- Guides the slider of a robot's swing stop and carries a crush cartridge at each end.
- Held between two steel ears, 45 mm thick, whose inner faces are 424 mm apart. Datum: the axis through their holes.
- One ear has a 17.5 mm hole for an M16 × 70 screw. The other has a 20.5 mm hole for a 20 × 50 shoulder screw with a 22 mm long M16 thread, in which the rod's end may float.
- The slider is 50 mm long with a 35.3 mm bore. The cartridges' hubs are a push fit on 35 mm. Each cartridge is 135 mm long and crushes by up to 95 mm.
- In a crash the slider is pushed with 100 kN, 40 mm above the axis, so it also tilts on the rod.
- Fitters replace the cartridges afterwards.
- Dusty hall; 400 a year.

Slider and cartridges fix the diameter at 35 mm; strength must come from the steel. The push above the axis brings 100 kN × 40 mm = 4 kN m of tilt. If the rod alone took it, with the slider where crushing begins, it would see about 590 MPa, and about 800 MPa at the end of the 95 mm crush, as the slider nears an ear. That calls for quenched and tempered 42CrMo4, which yields at 750 MPa in this size. So at the end of a full crush the rod alone would bend: the cartridge must take at least 7% of the tilt. How much of the tilt the cartridge shares is to be tested. Until then, fitters check the rod after a crash, and replace it if it is bent.

Bright bar already has the surface for a slider that moves slowly, so the rod need only be sawn, chamfered and tapped. Left sharp, the sawn ends could cut a fitter's hand and scrape the hubs that are pushed over them, so both have a chamfer of 1 mm × 45°. The rod is 421 mm long, 3 mm less than the space between the ears, so it never wedges them apart. An M16 thread, 30 mm deep in each end, takes either screw, and the rod can go in either way round.

The model, in build123d:

```python
"""Stop rod."""

from collections import namedtuple
from build123d import *

Thread = namedtuple("Thread", "pitch drill clear head sunk key")
METRIC = {3: Thread(0.5, 2.5, 3.4, 5.5, 6.5, 2.5), 4: Thread(0.7, 3.3, 4.5, 7, 8, 3), 5: Thread(0.8, 4.2, 5.5, 8.5, 10, 4),
          6: Thread(1, 5, 6.6, 10, 11, 5), 8: Thread(1.25, 6.8, 9, 13, 14, 6), 10: Thread(1.5, 8.5, 11, 16, 18, 8),
          12: Thread(1.75, 10.2, 13.5, 18, 20, 10), 16: Thread(2, 14, 17.5, 24, 26, 14), 20: Thread(2.5, 17.5, 22, 30, 33, 17),
          24: Thread(3, 21, 26, 36, 40, 19)}


def top(x, y, z):
    return Plane((x, y, z), x_dir=(1, 0, 0), z_dir=(0, 0, 1))


def under(x, y, z):
    return Plane((x, y, z), x_dir=(1, 0, 0), z_dir=(0, 0, -1))


ON_FLOOR = (Align.CENTER, Align.CENTER, Align.MIN)


def turned(profile):
    """A body of revolution about z through points (diameter, z); a third number rounds the corner."""
    section = Face(Wire.make_polygon([(d / 2, 0, z) for d, z, *_ in profile]))
    for d, z, radius in (corner for corner in profile if len(corner) == 3):
        section = section.fillet_2d(radius, [section.vertices().sort_by_distance((d / 2, 0, z))[0]])
    return Solid.revolve(section, 360, Axis.Z)


def tapped(size, depth):
    """A blind thread, drilled three pitches deeper."""
    d, bottom = METRIC[size].drill, depth + 3 * METRIC[size].pitch
    add(turned([(0, 1), (size, 1), (size, -depth), (d, -depth), (d, -bottom), (0, -bottom - 0.3 * d)]), mode=Mode.SUBTRACT)


STOP_ROD_D = 35
SLIDER = (70, 80, 50)
SLIDER_TRAVEL = 52
CARTRIDGE = (36, 64, 135)       # bore, outside, length
STOP_HALF = SLIDER[2] / 2 + SLIDER_TRAVEL + CARTRIDGE[2]
STOP_ROD_LENGTH = 2 * STOP_HALF - 3     # screwed to one ear, and floating in the other
LEAD_IN = 1                     # chamfer of both ends, for the cartridges' hubs and the fitters' hands

with BuildPart() as rod:
    Cylinder(STOP_ROD_D / 2, STOP_ROD_LENGTH, align=ON_FLOOR)
    chamfer(rod.edges().filter_by(GeomType.CIRCLE), LEAD_IN)
    with Locations(under(0, 0, 0), top(0, 0, STOP_ROD_LENGTH)):
        tapped(16, 30)

result = rod.part
```
